Each leg of a roller conveyor ends in a steel channel of 3.42 mm sheet, 82 mm wide and 36 mm deep, which needs a foot. Below lies a steel deck with two M6 threads, 62 mm to either side of the leg's middle. The leg presses down with up to 700 N and has to stay put when somebody leans on the conveyor. People walk close by, in a dry hall. Make 200 a year.

What's needed is a flat plate that can be welded to the channel's end and bolted down on both sides of it. I cut it by laser from 4.76 mm S235, thick enough to weld to the 3.42 mm leg without burning through.

It measures 160 x 52 mm. The 52 mm leaves an 8 mm ledge along the front and back of the leg for the weld. The two 6.6 mm holes lie 21 mm outside the leg's flanks, so a socket fits over the bolt heads beside the weld, and each hole keeps nearly 15 mm of metal to the plate's end. The corners are rounded to 16 mm, because shoes and brooms will meet them.

CAD program (CadQuery, mm):

```python
"""Leg foot."""

import cadquery as cq

CLEAR = {3: 3.4, 4: 4.5, 5: 5.5, 6: 6.6, 8: 9, 10: 11}  # clearance holes
LENGTH, WIDTH, T = 160, 52, 4.76
BOLTS = 62

result = (
    cq.Workplane("XY")
    .box(LENGTH, WIDTH, T, centered=(True, True, False))
    .edges("|Z")
    .fillet(16)
    .faces(">Z")
    .workplane(origin=(0, 0, T))
    .pushPoints([(side * BOLTS, 0) for side in (-1, 1)])
    .hole(CLEAR[6])
)
```
